At the end of a robot arm, the user's wires and air come out through the middle of a steel tool flange. This part ends them there and shuts the hole against dirt and coolant.

Depths are from the floor of the flange's 40 mm recess.

- Flange: 25 mm bore from 0 to 1 mm deep, then a 32 mm pocket. A seal pressed into the pocket begins at 2 mm.
- Fixed cable tube: 15.3 mm bore, begins at 2.5 mm and stays that wide to 16.5 mm. This part turns with the flange and steadies the tube's end, at up to 400°/s, dry.
- Socket: twelve poles, M8 × 0.5 thread, 9.6 mm collar.
- Air: two lines, with M3 barbs from behind, 4.5 mm of thread, and M3 plugs in front when unused.
- A tool's pilot enters the recess to within 1 mm of its floor.
- 300 a year.

One small piece has to be plug, bearing and terminal block. Acetal slides dry on the steel tube, takes fine threads and seals by its own press fit, so it is turned from bar, then drilled and tapped.

The head is 25.08 mm across but only 1 mm thick, as that is all the bore there is. Such a short press fit seals but wouldn't hold against a pull on a plug. So a 31.6 mm collar, 1 mm thick, lies in the pocket between the flange and the seal, and can't pass either way. The 15.1 mm shank runs in the tube with 0.2 mm of play and ends 14 mm deep.

Three through holes share the shank: the socket's thread 2.5 mm above the centre, and the two M3 ports 4.2 mm below it, 5.8 mm apart. That leaves about 1 mm of wall outside each, which is thin; a larger tube would cure it.

The model, in build123d:

```python
"""Flange outlet."""

from functools import cache
from types import SimpleNamespace as Sizes
from build123d import *

WRIST = 155
T_BRIM = 121
A40 = Sizes(size=40, od=170, ring=28, length=33, brim=4, brim_bore=140, circle=158, out_circle=120, pilot=132, m=6, bolt=50, keeper=35, out_bolt=20, web=12, land=18, port=40.5, port_m=5,
            flex=100, wave=10, wave_bore=40, wave_circle=52, wave_m=5, wave_bolt=14, flange=10, body=144, stator=126, magnets=80, yoke=72, stack=22, field=11, coil=6, rear_m=4,
            shaft=40, bore=32, bearing=52, seal=47, clip=(37.5, 1.75), tube=30, nose_seal=47, board_x=15)
A32 = Sizes(size=32, od=142, ring=23.6, length=27.9, brim=3.6, brim_bore=114, circle=132, out_circle=99, pilot=110, m=5, bolt=40, keeper=30, out_bolt=16, web=9, land=17, port=34, port_m=5,
            flex=80, wave=8.6, wave_bore=32, wave_circle=44, wave_m=4, wave_bolt=12, flange=8, body=120, stator=104, magnets=66, yoke=59, stack=16, field=9, coil=4, rear_m=4,
            shaft=35, bore=26, bearing=47, seal=42, clip=(33, 1.5), tube=24, nose_seal=42, board_x=10)
A25 = Sizes(size=25, od=110, ring=19.5, length=22, brim=3.4, brim_bore=88, circle=102, out_circle=76, pilot=84, m=4, bolt=35, keeper=25, out_bolt=12, web=7, land=14, port=27.4, port_m=4,
            flex=61, wave=6.3, wave_bore=24, wave_circle=33, wave_m=3, wave_bolt=8, flange=8, body=92, stator=78, magnets=48, yoke=42, stack=12, field=7, coil=4.7, rear_m=3,
            shaft=25, bore=19, bearing=37, seal=32, clip=(23.9, 1.2), tube=17, nose_seal=32, board_x=0)
LEAD = 0.5
SEAL_W = 4
STACK_TOP = -11
WINDING = 4.5
WINDING_AIR = 1.5
CHAMBER = 7
LID = 3.5
LID_HUB = 2
LIP = 2
COLLAR = 1
BUSH_TIGHT = 0.08
for a in (A40, A32, A25):
    a.wave_top = a.length - 1.5
    a.wave_low = a.wave_top - a.wave
    a.stack_low = STACK_TOP - a.stack
    a.brake_top = a.stack_low - WINDING - WINDING_AIR
    a.field_top = a.clip_top = a.brake_top - 7
    a.field_low = a.field_top - a.field
    a.back = a.field_low + 4.5
    a.key_low = a.brake_top - 5
    a.lid = a.field_low - CHAMBER
    a.rear = a.lid - LID
    a.shaft_end = a.lid + LID_HUB + 0.8
    a.rear_circle = (a.body + a.stator) / 2
    a.exit_circle = a.stator - 10
    a.nose_top = a.length + SEAL_W - 1
    a.bush_low = a.length + SEAL_W
    a.bush_top = a.length + a.web + 2.5
    a.tube_top = a.bush_top - LIP - 0.3
    a.stator_screw = 6 if a.body - a.stator < 17 else 8
TOOL_STEP = 6
TOOL_BORE = 25
OUTLET = Sizes(d=15.1, length=14, socket=(0, 2.5), socket_d=8, air=[(-2.9, -4.2), (2.9, -4.2)], barb=7)  # the user's wires and air end in the flange's centre
UP = (Align.CENTER, Align.CENTER, Align.MIN)


def outline(corners, plane=Plane.XY):
    """A polygon; a third number rounds that corner."""
    with BuildSketch() as s:
        with BuildLine():
            Polyline([c[:2] for c in corners], close=True)
        make_face()
        for c in corners:
            if len(c) > 2:
                fillet(s.vertices().sort_by_distance((*c[:2], 0))[0], c[2])
    face = s.face()
    return plane * (face if face.normal_at().Z > 0 else -face)


def turned(profile, at=Plane.XY, mode=Mode.ADD):
    """Revolves a profile of (radius, height) about the plane's normal."""
    revolve(outline(profile, Plane(at.origin, at.x_dir, -at.y_dir)), Axis(at.origin, at.z_dir), mode=mode)


def disc(d, z0, z1, at=Plane.XY, places=((0, 0),), mode=Mode.ADD):
    with Locations(at), Locations([(x, y, min(z0, z1)) for x, y in places]):
        Cylinder(d / 2, abs(z1 - z0), align=UP, mode=mode)


def bore(d, z0, z1, at=Plane.XY, places=((0, 0),)):
    disc(d, z0, z1, at, places, Mode.SUBTRACT)


OUTLET_FACE = Plane.XY.offset(WRIST - TOOL_STEP)


def outlet_profile():
    """From the recess' floor down: the head, the collar that the nose seal holds, and the shank on which the cable tube runs."""
    head, collar, shank, low = (TOOL_BORE + BUSH_TIGHT) / 2, A25.nose_seal / 2 - 0.2, OUTLET.d / 2, T_BRIM + A25.bush_low - OUTLET_FACE.origin.Z
    return [(head - 0.3, 0), (head, -0.3), (head, low + COLLAR), (collar, low + COLLAR), (collar, low), (shank, low), (shank, LEAD - OUTLET.length), (shank - LEAD, -OUTLET.length)]


@cache
def make_flange_outlet():
    """It shuts the flange's centre against dirt and coolant."""
    with BuildPart() as p:
        turned([(0, 0), *outlet_profile(), (0, -OUTLET.length)])
        bore(OUTLET.socket_d, 0, -OUTLET.length, places=[OUTLET.socket])
        bore(3, 0, -OUTLET.length, places=OUTLET.air)
    return p.part


result = make_flange_outlet()
```
